Job: join a drone's leg to its skid. Both are carbon tubes, 18 mm outside and 16 inside, meeting at a right angle. Carbon tube must not be drilled here, and both tubes should be replaceable after a bad landing.

Set the origin on the skid's axis, with x along the skid and z up the leg. The skid tube runs straight through. The leg tube's end comes down to z 16. When the legs are pushed in for transport, a cross clamp lands at z 30, so the part ends there and acts as the stop. The ground is 13 mm below the skid's axis, and the part must not touch it.

Each skid has two legs, 60 mm apart, and stands on a tyre at each end, 208 mm from its middle. In a hard landing on one corner, up to 500 N comes down the leg tube. There are four on each aircraft, 800 a year, in mud and wet grass.

Clamping holds both tubes without holes or glue, so the part is one milled block of 6061 with two 18.05 mm bores and a single 1 mm slit. The slit runs from the skid's axis to the top and opens both bores. The block is anodised, because wet carbon corrodes bare aluminium.

Two M3 screws close it. One passes at z 12.5, through the web between the bores, and grips the skid. The other sits in an ear beside the leg socket, at z 26, and grips the leg. With both loosened, the leg tube comes out. The skid tube does too, once a glued end cap is off it.

The load that comes down a leg doesn't rely on grip. The leg tube stands on a floor at z 16, broken only by the slit, with 7 mm of metal between it and the skid's bore. The socket above is 14 mm deep.

The skid's other leg does rely on grip. A landing on one tyre tips the skid about the nearer leg, so 500 N down that leg pulls the skid off the other with up to 500 x 178 / 238 = 374 N. Tightened to 1 N m, the ear's screw pulls with about 1700 N; at a friction of 0.15 on both sides of the tube that holds 500 N at best. Mud can use up that margin, so a wet, dirty joint must be shown to hold 400 N before the batch is made.

Round the skid the body is 23 mm across, so its underside stays 1.5 mm off the ground. It narrows to 13 mm along the skid below the leg, which saves weight.

CAD program (build123d, mm):

```python
"""Tee."""

import math
from build123d import *

CLEAR3 = 3.4
GRIP = 0.05
LEG_D = 18
CROSS_Z = (30, 110)
TEE_D, TEE_W, TEE_SOCKET_D, TEE_SHOULDER, TEE_FLOOR, TEE_TAPER, TEE_SLIT = 23, 13, 22, 18, 16, (7, 14), 1
TEE_EAR, TEE_EAR_H, TEE_EAR_W, TEE_PINCH = 18, 8, 13, [(0, 12.5), (13.8, 26)]
UP, DOWN = (Align.CENTER, Align.CENTER, Align.MIN), (Align.CENTER, Align.CENTER, Align.MAX)
ALONG_X, ALONG_Y = Rot(0, 90, 0), Rot(-90, 0, 0)


def at(z):
    return Plane.XY.offset(z)


def near(sketch, points):
    return [sketch.vertices().sort_by_distance((*p, 0))[0] for p in points]


def on_circle(sketch, r):
    return [v for v in sketch.vertices() if abs(math.hypot(v.X, v.Y) - r) < 1e-3]


TEE_TOP = CROSS_Z[0]


def tee_socket_plan():
    with BuildSketch() as plan:
        Circle(TEE_SOCKET_D / 2)
        Rectangle(TEE_EAR, TEE_EAR_W, align=(Align.MIN, Align.CENTER))
        fillet([v for v in on_circle(plan, TEE_SOCKET_D / 2) if abs(v.Y) > 1], 1.5)
    return plan.sketch


def tee_side():
    """Seen from the front: x along the skid, z up."""
    low, high = TEE_TAPER
    left = [(-TEE_D / 2, TEE_TOP), (-TEE_D / 2, high), (-TEE_W / 2, low), (-TEE_W / 2, -TEE_D / 2)]
    with BuildSketch() as side:
        Polygon(*left, *[(-x, z) for x, z in left[:0:-1]], (TEE_D / 2, TEE_TOP - TEE_EAR_H), (TEE_EAR, TEE_TOP - TEE_EAR_H), (TEE_EAR, TEE_TOP), align=None)
        fillet(near(side, [(TEE_W / 2, low), (-TEE_W / 2, low), (TEE_D / 2, TEE_TOP - TEE_EAR_H)]), 3)
    return side.sketch


with BuildPart() as tee:
    with BuildSketch(Plane.YZ):
        Circle(TEE_D / 2)
        Rectangle(TEE_D, TEE_SHOULDER, align=(Align.CENTER, Align.MIN))
    extrude(amount=TEE_EAR, both=True)
    extrude(at(TEE_SHOULDER) * tee_socket_plan(), TEE_TOP - TEE_SHOULDER)
    extrude(Plane.XZ * tee_side(), TEE_D, both=True, mode=Mode.INTERSECT)
    with Locations(ALONG_X):
        Cylinder((LEG_D + GRIP) / 2, 2 * TEE_D, mode=Mode.SUBTRACT)
    with Locations((0, 0, TEE_FLOOR)):
        Cylinder((LEG_D + GRIP) / 2, TEE_TOP, align=UP, mode=Mode.SUBTRACT)
    Box(3 * TEE_EAR, TEE_SLIT, TEE_TOP, align=UP, mode=Mode.SUBTRACT)
    with Locations(*[Pos(x, 0, z) * ALONG_Y for x, z in TEE_PINCH]):
        Cylinder(1.5, TEE_D, align=UP, mode=Mode.SUBTRACT)
        Cylinder(CLEAR3 / 2, TEE_D, align=DOWN, mode=Mode.SUBTRACT)

result = tee.part
```
